- A curved plastic cover, 4 mm thick, closes the front of a turning machine arm. This piece stiffens it from behind and fastens it to the arm.
- The arm's two side plates stand 1,040 apart, inside to inside. Each is 25 thick and has one 6.6 hole for the piece, on a common line.
- The line of the holes runs 15 behind the cover's back, which is a cylinder of 832 radius, bulging toward the piece.
- No screw may show on the cover's front.
- Load: a person leans on the cover with 200 N at mid-span. The arm turns, so the cover also hangs upside down.
- Dry, indoors.
- 100 a year.

A straight bar between the side plates does both jobs. It is 6061-T6 flat bar, 30 × 20 mm, sawn to 1,036 mm. At the full 1,040 mm it would have no play: a bar sawn slightly long, or plates that stand slightly close, would keep it out. A welded frame of this width can come out 3 mm close, and the saw can leave 0.5 mm too much, so the bar is 4 mm shorter than the gap. Shim washers for M6 are glued to its ends, round the threads and shared evenly, until no more than 0.5 mm of the measured gap is left. The side plates bear on them, and the screws draw the plates inward by no more than that 0.5 mm.

The 30 mm side stands square to the cover, against the push. 200 N at the middle gives 200 × 1,040/4 = 52 N m, or 17 MPa, and the bar bends about 1.5 mm with its ends taken as free to turn. That depth also puts its centre on the line of the holes.

The 20 mm face is bonded to the cover, so nothing shows in front. Across 20 mm the cover's curve falls away by only 0.06 mm at the edges, which the adhesive fills. The bar can stay flat and needs no milling.

Each end has an M6 thread 20 mm deep on its centre, for a screw through the side plate. The bar is left bare for bonding.

CAD program (build123d, mm):

```python
"""Face rib."""

from build123d import *

X = Vector(1, 0, 0)
Z = Vector(0, 0, 1)
BOTH = (-1, 1)
STANDING = (Align.CENTER, Align.CENTER, Align.MIN)


def pair(half, middle=0):
    return middle - half, middle + half


def outline(*corners):
    """A sketch through corners. (x, y, r) rounds that corner; a point in a list, [x, y], lies on an arc between its neighbours."""
    edges = []
    for k, here in enumerate(corners):
        after = corners[(k + 1) % len(corners)]
        if isinstance(after, list):
            edges.append(Edge.make_three_point_arc(here[:2], tuple(after), corners[(k + 2) % len(corners)][:2]))
        elif not isinstance(here, list):
            edges.append(Edge.make_line(here[:2], after[:2]))
    face = Face(Wire(edges))
    for x, y, radius in (c for c in corners if len(c) == 3):
        face = face.fillet_2d(radius, [face.vertices().sort_by_distance((x, y, 0))[0]])
    return Sketch([face if face.normal_at().Z > 0 else -face])


def rect(xs, ys, radius=0):
    """A sketch from xs[0] to xs[1] and from ys[0] to ys[1]."""
    return outline(*[(x, y, radius) if radius else (x, y) for x, y in ((xs[0], ys[0]), (xs[1], ys[0]), (xs[1], ys[1]), (xs[0], ys[1]))])


def block(xs, ys, zs, radius=0, mode=Mode.ADD):
    """Adds a block to the piece being built, or cuts a pocket."""
    extrude(Pos(0, 0, min(zs)) * rect(sorted(xs), sorted(ys), radius), abs(zs[1] - zs[0]), dir=Z, mode=mode)


def drill(d, points, depth, way=-Z, top=0, sunk=0):
    """Holes from points along way; points of two numbers lie at the height top. sunk: the countersink's diameter."""
    with Locations([seat((*p, top)[:3], -way) for p in points]):
        if sunk:
            CounterSinkHole(d / 2, sunk / 2, depth, 90)
        else:
            with Locations((0, 0, -depth)):
                Cylinder(d / 2, depth + 0.01, align=STANDING, mode=Mode.SUBTRACT)


def seat(point, way):
    """The place of a screw's head, or of anything round, that looks along way."""
    return Plane(point, z_dir=way).location


FRAME_HALF, SIDE_THICK = 545, 25
INSIDE_HALF = FRAME_HALF - SIDE_THICK
FACE_RIB = (30, 20)  # deep, wide
END_PLAY = 2  # at each end, for the saw's and the frame's tolerance; shim washers fill it
RIB_HALF = INSIDE_HALF - END_PLAY

with BuildPart() as rib:
    block(pair(RIB_HALF), pair(FACE_RIB[0] / 2), pair(FACE_RIB[1] / 2))
    for side in BOTH:
        drill(6, [(side * RIB_HALF, 0, 0)], 20, -side * X)

result = rib.part
```
